This closes the power outlet on a motor's side and holds the cable. Origin on the housing's flat; x rearward, y across, z outward, in mm.

A window, 6.2 along x and 14.6 along y, is centred at (7.5, 0); a connector stands 3.4 out of it. M3 threads for your part are at (2, ±8), in a wall 3.7 thick. An earth screw at (−3.8, −6.6) has 6 mm washers that may shift sideways, and is 4.9 high. Leads arch up to z = 10.1.

The 6 mm cable leaves toward −x, its centre at z = 5.5. A hexagonal ring, 7.4 across flats and 3 long, is crimped on it where you choose. A 2 mm rubber gasket with a gland for the cable will follow your outline.

Room: x ±15, y ±17, z up to 15. The cable may be pulled with 50 N and twisted. IP65, about 100 °C, live phases inside; 200,000 a year.

Live leads and heat ask for a flame-retardant, stiff insulator: PBT-GF30 V0, injection moulded. Everything inside is cored from the open underside, so the mould needs no slides.

The block is 26 × 24 mm and 12.5 high. Leads at 10.1 and a 2.2 mm roof set that height. The outside leans 4° for release. A step 1.6 deep round the foot squeezes the 2 mm gasket by a fifth, while the rim outside it lands on metal.

The cable passes a 4 mm gland pocket, then a 1.2 mm wall, then a pocket for the ring. The wall stops the ring: 50 N on roughly 10.6 mm² is 4.7 MPa. The pocket's flat sides stop twist. The gland only seals.

Screw seats lie at 9 mm in notches open to the sides, so pan heads stay below the top, and 12 mm screws reach 3 mm into the wall. A 6.9 mm relief round the earth screw leaves its washers free to shift.

The model, in build123d:

```python
"""Power block."""

import math
from build123d import *

CLEAR = {2.5: 2.9, 3: 3.4}
LEAD, BREAK = 0.5, 0.3  # lead-in chamfers, broken edges
CORNER_R = 0.6
MOULD_DRAFT = 1
BLOCK_W, BLOCK_DRAFT, BLOCK_WALL, BLOCK_R, BLOCK_EDGE_R = 24, 4, 2.2, 1.5, 0.6
BLOCK_SEAT = 9
BLOCK_NOTCH_R = 3.3
POWER_L = 26
POWER_H = 12.5
POWER_SCREWS = [(2, 8), (2, -8)]
CABLE_D = 6
CABLE_H = 5.5
GASKET_ROOM = 1.6
GASKET_LIP = 0.8
BLOCK_BOSS_R = 2.8
GLAND_W = 8
GLAND_L = 4
GLAND_RIBS_W = 11.4
ANCHOR_AF = 7.4
ANCHOR_L = 3
ANCHOR_WALL = 1.2
ANCHOR_PLAY = 0.25
ANCHOR_FOOT = 5.3
ANCHOR_AT = GLAND_L + ANCHOR_WALL + ANCHOR_PLAY
EARTH_AT = (-3.8, -6.6)
EARTH_ROOM_D = 6.9  # in the power block, round the earth screw's head and washers
STANDING = (Align.CENTER, Align.CENTER, Align.MIN)


def tan(degrees):
    return math.tan(math.radians(degrees))


POWER_EXIT = Plane((-POWER_L / 2, 0, 0), x_dir=(0, 1, 0), z_dir=(1, 0, 0))  # at the foot of the wall, looking in


def screw_bays(length, screws, radius, z):
    """A bay round each screw that opens to the side, or to the corner if the screw stands in one."""
    with BuildSketch(Plane.XY.offset(z)) as bays:
        for x, y in screws:
            out = math.copysign(2 * radius, y)
            if length / 2 - abs(x) > 2 * BLOCK_NOTCH_R:
                with Locations((x, y + out)):
                    SlotCenterToCenter(4 * radius, 2 * radius, rotation=90)
            else:
                with Locations((x + math.copysign(2 * radius, x), y + out)):
                    RectangleRounded(6 * radius, 6 * radius, radius)
    return bays.sketch


def gland_arch(exit_plane, width):
    """The arch over the cable, open toward the motor."""
    flare = CABLE_H * tan(BLOCK_DRAFT)
    with BuildSketch(exit_plane) as arch:
        with BuildLine():
            Polyline((width / 2, CABLE_H), (width / 2 + flare, 0), (-width / 2 - flare, 0), (-width / 2, CABLE_H))
            ThreePointArc((-width / 2, CABLE_H), (0, CABLE_H + width / 2), (width / 2, CABLE_H))
        make_face()
    return arch.sketch


def anchor_arch(exit_plane):
    """The arch that takes the anchor ring by its flats, so that the cable can't twist."""
    half, flare = (ANCHOR_AF + ANCHOR_PLAY) / 2, CABLE_H * tan(MOULD_DRAFT)
    with BuildSketch(exit_plane) as arch:
        Polygon((-half - flare, 0), (half + flare, 0), (half, CABLE_H + half * tan(30)), (0, CABLE_H + 2 * half * tan(30)), (-half, CABLE_H + half * tan(30)), align=None)
    return arch.sketch


def along_cable(exit_plane, start, end, width, z):
    """A level rectangle under the cable, from start to end inside the block's wall."""
    with BuildSketch(Plane.XY.offset(z)) as strip:
        with Locations(Location(exit_plane.origin, math.degrees(math.atan2(exit_plane.z_dir.Y, exit_plane.z_dir.X))) * Pos((start + end) / 2, 0)):
            RectangleRounded(end - start, width, CORNER_R)
    return strip.sketch


def cable_pocket(arch, exit_plane, start, end):
    """A length of an arch, with draft on both ends."""
    with BuildPart() as pocket:
        extrude(arch, amount=BLOCK_W, dir=exit_plane.z_dir)
        extrude(along_cable(exit_plane, start, end, BLOCK_W, 0), amount=POWER_H, dir=(0, 0, 1), taper=MOULD_DRAFT, mode=Mode.INTERSECT)
    return pocket.part


def block_outside(length, height):
    with BuildPart() as outside:
        with BuildSketch():
            RectangleRounded(length, BLOCK_W, BLOCK_R)
        extrude(amount=height, taper=BLOCK_DRAFT)
    return outside.part


def earth_room():
    """The earth screw's washers float on it, as the block does on its own screws: wall and boss stand back from them."""
    with BuildPart() as room:
        with BuildSketch():
            with Locations(EARTH_AT):
                Circle(EARTH_ROOM_D / 2)
        extrude(amount=ANCHOR_FOOT, taper=MOULD_DRAFT)
    return room.part


def block_hollow(length, height, screws, exit_plane, rooms=()):
    """All that is cored from below: the room for the leads, the gasket's step, the screw holes, the cable's arch, the pockets for its gland and its anchor ring, and any further rooms."""
    outside, wall_end, ring_end = block_outside(length, height), GLAND_L + ANCHOR_WALL, ANCHOR_AT + ANCHOR_L + ANCHOR_PLAY
    pockets = [cable_pocket(gland_arch(exit_plane, GLAND_W), exit_plane, -GLAND_L, GLAND_L), cable_pocket(anchor_arch(exit_plane), exit_plane, wall_end, ring_end)]
    with BuildPart() as hollow:
        with BuildSketch():
            RectangleRounded(length - 2 * BLOCK_WALL, BLOCK_W - 2 * BLOCK_WALL, BLOCK_R)
        extrude(amount=height - BLOCK_WALL, taper=BLOCK_DRAFT)
        fillet(hollow.edges().group_by(Axis.Z)[-1], CORNER_R)
        extrude(screw_bays(length, screws, BLOCK_BOSS_R, 0), amount=height, dir=(0, 0, 1), taper=-MOULD_DRAFT, mode=Mode.SUBTRACT)
        extrude(screw_bays(length, screws, BLOCK_NOTCH_R + 1.2, BLOCK_SEAT - BLOCK_WALL), amount=height, dir=(0, 0, 1), taper=-MOULD_DRAFT, mode=Mode.SUBTRACT)
        # two ribs hold the gland in, and end in the wall that takes the cable's pull; behind it they hang from the roof, round the ring
        extrude(along_cable(exit_plane, -GLAND_L, wall_end, GLAND_RIBS_W, 0), amount=height, dir=(0, 0, 1), taper=-MOULD_DRAFT, mode=Mode.SUBTRACT)
        extrude(along_cable(exit_plane, 0, ring_end + ANCHOR_WALL, GLAND_RIBS_W - 2 * BREAK, ANCHOR_FOOT), amount=height, dir=(0, 0, 1), taper=-MOULD_DRAFT, mode=Mode.SUBTRACT)
        with BuildSketch():
            RectangleRounded(length - 2 * GASKET_LIP, BLOCK_W - 2 * GASKET_LIP, BLOCK_R - GASKET_LIP)
        extrude(amount=GASKET_ROOM, taper=BLOCK_DRAFT)
        with Locations(*screws):
            Cone(CLEAR[3] / 2 + 0.1, CLEAR[3] / 2, BLOCK_SEAT, align=STANDING)
        extrude(gland_arch(exit_plane, CABLE_D + ANCHOR_PLAY), amount=ring_end + ANCHOR_WALL + LEAD, dir=exit_plane.z_dir)
        add([*pockets, *rooms])
        add(outside, mode=Mode.INTERSECT)
    return hollow.part


length = POWER_L
height = POWER_H
screws = POWER_SCREWS
exit_plane = POWER_EXIT
rooms = [earth_room()]

outside, hollow = block_outside(length, height), block_hollow(length, height, screws, exit_plane, rooms)
with BuildPart() as block:
    add(outside)
    fillet(block.edges().group_by(Axis.Z)[-1], BLOCK_EDGE_R)
    extrude(screw_bays(length, screws, BLOCK_NOTCH_R, height), amount=height - BLOCK_SEAT, dir=(0, 0, -1), taper=BLOCK_DRAFT / 2, mode=Mode.SUBTRACT)
    add(hollow, mode=Mode.SUBTRACT)

result = block.part
```
